- Carries a small servo's motion back to the tail of a flapping aircraft, for steering.
- Datum: the centre of the hole in the servo's lever.
- The tail lever's hole lies 59.8 mm away at the same height.
- Both levers are 1.0 mm thick and 5 mm long, with 0.6 mm upright holes; the tail lever's is countersunk on top, 0.3 mm deep to 1.2 mm across. They swing together, 30° each way.
- Forces: 0.17 N when steering hard, 1.2 N push or pull if the servo stalls at full swing.
- It must stay in both holes without extra pieces.
- At assembly the tail's lever is still loose and can be turned over.
- Mass should be near 0.1 g.
- 20 a year.

Pushing is the hard case, since a thin rod 60 mm long buckles. Stainless wire of 0.5 mm buckles at about 1.6 N, above the servo's 1.2 N at stall, though it bows before that because it runs above the levers; a stall at full swing is still to be tested. At 0.4 mm it would go at about 0.7 N. Where it is straight, the thicker wire still passes the 0.6 mm holes with 0.1 mm to spare, and weighs about 0.1 g.

Each end is bent into a Z. The wire runs above the levers, drops through the hole and turns outward beneath it, so it cannot lift out and needs no clip. The tail's lever is loose at assembly, so it can be turned onto its Z once its hole is countersunk below too.

The lower bend of each Z wouldn't pass a plain 0.6 mm hole, where it needs about 0.8 mm; with a countersink on top only, as in the tail's lever, it still needs 0.65 mm. So the other three mouths must be countersunk like the upper one of the tail's lever, 0.3 mm deep to 1.2 mm across. The servo's lever is bought with the servo, and both its mouths are countersunk by hand before assembly; the lower one of the tail's lever is asked of that lever's designer. The bend then needs only 0.55 mm in the 0.4 mm of straight hole that is left, and the wire's play stays at 0.1 mm.

The bends have a radius of 0.75 mm on the wire's centre line. The long run then lies 1.25 mm above the middle of the levers, with 0.5 mm between wire and lever. A straight tail of 1.5 mm follows the last bend at each end.

The part in OpenSCAD (millimetres):

```openscad
// Pushrod. From the middle of the horn's hole along +x; it runs above both levers, and its tails lie under them.

$fn = 96;

PRINT_GAP = 0.3;
BOOM_D = 1.5;
RUDDER_X = 107;
SERVO_X = 47.4;
SERVO_W = 6.2;
LEVER_L = 5;
LEVER_T = 1;
// a Z at each end keeps the pushrod in; its lower bend passes a lever's hole that is countersunk on both faces
WIRE_D = 0.5;
WIRE_BEND_R = 0.75;
WIRE_TAIL = 1.5;
CLIP_T = 0.8;

SERVO_AT = [SERVO_X, BOOM_D / 2 + CLIP_T + (SERVO_W + PRINT_GAP) / 2];  // where the spline leaves the case
HORN_TIP = SERVO_AT + [0, LEVER_L];
TILLER_TIP = [RUDDER_X, LEVER_L];
PUSHROD_L = norm(TILLER_TIP - HORN_TIP);
WIRE_STEP = LEVER_T / 2 + WIRE_BEND_R;

tail = WIRE_TAIL + WIRE_BEND_R;

// Stations of the wire's centreline are [x, z, heading].
function bend(x, z, from, to) =
    let (side = sign(to - from), steps = $fn / 4)
    [for (i = [0:steps])
        let (a = from + (to - from) * i / steps)
        [x + side * WIRE_BEND_R * sin(a), z - side * WIRE_BEND_R * cos(a), a]];

path = concat(
    [[-tail, -WIRE_STEP, 0]],
    bend(-WIRE_BEND_R, -WIRE_STEP + WIRE_BEND_R, 0, 90),
    bend(WIRE_BEND_R, WIRE_STEP - WIRE_BEND_R, 90, 0),
    bend(PUSHROD_L - WIRE_BEND_R, WIRE_STEP - WIRE_BEND_R, 0, -90),
    bend(PUSHROD_L + WIRE_BEND_R, -WIRE_STEP + WIRE_BEND_R, -90, 0),
    [[PUSHROD_L + tail, -WIRE_STEP, 0]]
);

// Round wire along a path in the XZ plane.
module wire(path, d) {
    n = $fn;
    last = len(path) - 1;
    points = [for (p = path, j = [0:n - 1])
        let (t = 360 * j / n, u = d / 2 * cos(t))
        [p[0] - u * sin(p[2]), d / 2 * sin(t), p[1] + u * cos(p[2])]];
    sides = [for (i = [0:last - 1], j = [0:n - 1])
        let (k = (j + 1) % n)
        [(i + 1) * n + k, (i + 1) * n + j, i * n + j, i * n + k]];
    ends = [
        [for (j = [n - 1:-1:0]) j],
        [for (j = [0:n - 1]) last * n + j]
    ];
    polyhedron(points, concat(sides, ends), convexity = 4);
}

wire(path, WIRE_D);
```
